This is the large front cover of a driverless hire truck. One person takes it off for service, and it gets knocked. Depths are measured forwards from the cabinet's rear plate, heights from the floor.

- It closes the front between the side panels, which end at 353 mm deep and stand 830 mm apart outside.
- A steel skirt below ends at 235 mm high. Its front has a 1,750 mm radius, reaching 444 mm deep, with 50 mm corners.
- A control panel, 726 mm wide, leans back at 18.5° from upright. Its top edge is 341 mm deep and 1,540 mm high; its foot, bowed at 650 mm radius with 70 mm corners, is 267 mm down the slope.
- Grip cups, bonded behind the cover 296 mm either side of centre at 923 mm high, need openings of 30 x 122 mm. An M5 screw through each cup's floor holds the cover, and two pegs, bonded behind it at 430 mm high, locate it lower down.
- 150 a year; tooling money is short.

An injection mould for a piece 830 mm wide and 1.3 m high can't be paid for by 150 covers a year. ABS sheet, 4 mm thick, is vacuum-formed over one male tool, trimmed on a router and painted. ABS takes knocks and bonds well to the grip cups.

The cover continues the skirt's plan upward, so the two line up. Its 1,750 mm crown also stiffens the wide face. The form comes off the tool straight forwards, and for that the flanks have 3° of draft. The edges round the sloping top are blended at 10 mm, which keeps the sheet from thinning sharply there.

The top is cut to the control panel's slope. The router opens a window round the panel with a seam of 1 mm at the sides and about 2 mm at the foot, cuts the two grip openings with 10 mm corners, and trims the rim to leave 1 mm to the skirt and the side panels. The foot's seam is wider because the window is cut level, and has to clear the back edge of the panel's 3 mm sheet by 1 mm.

The part in CadQuery (millimetres):

```python
"""Cover. In the truck's frame."""

import math
import cadquery as cq

HALF, CROWN, CROWN_R, CORNER_R = 415, 444, 1750, 50
CORNER_FLAT = 6  # a flat between the two rolled radii
SKIRT_TOP = 235
DECK_Z = 1540
DECK_T = 3
SIDE_FRONT = 353
PANEL_X, PANEL_TILT, PANEL_HALF, PANEL_DROP, PANEL_R, CAP_X = 341, 18.5, 363, 267, 650, 271
COVER_T, COVER_RIM, COVER_BLEND, COVER_DRAFT, SEAM = 4, 5, 10, 3, 1
HANDLE_Y, HANDLE_Z, HANDLE_W, HANDLE_H = 296, 923, 30, 122
LEFT = (0, 1, 0)
SIDES = (-1, 1)


def sin(a):
    return math.sin(math.radians(a))


def cos(a):
    return math.cos(math.radians(a))


def tan(a):
    return sin(a) / cos(a)


CROWN_ANGLE = math.degrees(math.asin((HALF - CORNER_R) / math.hypot(CROWN_R - CORNER_R, CORNER_FLAT)) - math.atan2(CORNER_FLAT, CROWN_R - CORNER_R))


def on_crown(angle, out=0):
    return cq.Vector(CROWN - CROWN_R + (CROWN_R + out) * cos(angle), (CROWN_R + out) * sin(angle))


def plan(out, back, draft=0):
    """The cabinet's plan, grown by out: a crowned front, round corners, and sides that run to x = back."""
    a = on_crown(CROWN_ANGLE, out)
    b = a + cq.Vector(-sin(CROWN_ANGLE), cos(CROWN_ANGLE)) * CORNER_FLAT
    centre = b - cq.Vector(cos(CROWN_ANGLE), sin(CROWN_ANGLE)) * (CORNER_R + out)
    m, c = (centre + cq.Vector(cos(t), sin(t)) * (CORNER_R + out) for t in (50, 90 - draft))
    d = cq.Vector(back, c.y + (c.x - back) * tan(draft))
    return (
        cq.Workplane("XY")
        .moveTo(a.x, -a.y)
        .threePointArc(on_crown(0, out).toTuple(), a.toTuple())
        .lineTo(b.x, b.y)
        .threePointArc(m.toTuple(), c.toTuple())
        .lineTo(d.x, d.y)
        .lineTo(d.x, -d.y)
        .lineTo(c.x, -c.y)
        .threePointArc((m.x, -m.y), (b.x, -b.y))
        .close()
    )


PANEL = cq.Plane((PANEL_X, 0, DECK_Z), LEFT, (cos(PANEL_TILT), 0, sin(PANEL_TILT)))  # the control panel's face; -y runs down it


def behind_panel(depth, z):
    """x at height z of the plane that lies depth behind the control panel's face."""
    return PANEL_X + (DECK_Z - z) * tan(PANEL_TILT) - depth / cos(PANEL_TILT)


def kink(depth, x):
    """The height at which that plane reaches x."""
    return DECK_Z - (x - behind_panel(depth, DECK_Z)) / tan(PANEL_TILT)


def cover_body(wall, below=0):
    """The cover's outer form, or with wall the room in it: the plan drawn upward, and cut by the control panel's slope."""
    back, z0, z1 = 300, SKIRT_TOP + SEAM - below, DECK_Z
    above_slope = cq.Workplane(PANEL).workplane(offset=-wall).rect(1200, 1200).extrude(600)
    return (
        plan(-wall, back, COVER_DRAFT)
        .extrude(z1 + 60 - z0)
        .translate((0, 0, z0))
        .cut(above_slope)
        .faces(cq.selectors.ParallelDirSelector(PANEL.zDir))
        .edges("not >Z")
        .fillet(COVER_BLEND - wall)
    )


def cover_rim():
    """What is left of the formed sheet after trimming, seen from the side."""
    return (
        cq.Workplane("XZ")
        .polyline([
            (SIDE_FRONT + SEAM, SKIRT_TOP),
            (2 * CROWN, SKIRT_TOP),
            (2 * CROWN, DECK_Z),
            (behind_panel(COVER_RIM, DECK_Z), DECK_Z),
            (SIDE_FRONT + SEAM, kink(COVER_RIM, SIDE_FRONT + SEAM)),
        ])
        .close()
    )


def cover_window():
    """The opening round the control panel, seen from the front."""
    drop = PANEL_DROP * cos(PANEL_TILT) + DECK_T * sin(PANEL_TILT)
    r = PANEL_R / cos(PANEL_TILT)
    half, top = PANEL_HALF + SEAM, DECK_Z + 40
    bottom = DECK_Z - drop - SEAM
    corner = DECK_Z - drop + r - math.sqrt((r + SEAM) ** 2 - half**2)
    return (
        cq.Workplane("YZ", origin=(CAP_X, 0, 0))
        .moveTo(-half, top)
        .lineTo(-half, corner)
        .threePointArc((0, bottom), (half, corner))
        .lineTo(half, top)
        .close()
        .extrude(CROWN)
        .edges("|X")
        .edges("<Z")
        .fillet(66)
    )


outer, room, window = cover_body(0), cover_body(COVER_T, below=10), cover_window()
handles = (
    cq.Workplane("YZ", origin=(SIDE_FRONT, 0, 0))
    .pushPoints([(s * HANDLE_Y, HANDLE_Z) for s in SIDES])
    .rect(HANDLE_W, HANDLE_H)
    .extrude(CROWN)
    .edges("|X")
    .fillet(10)
)

result = (
    outer.cut(room)
    .intersect(cover_rim().extrude(2 * HALF, both=True))
    .cut(window)
    .cut(handles)
)
```
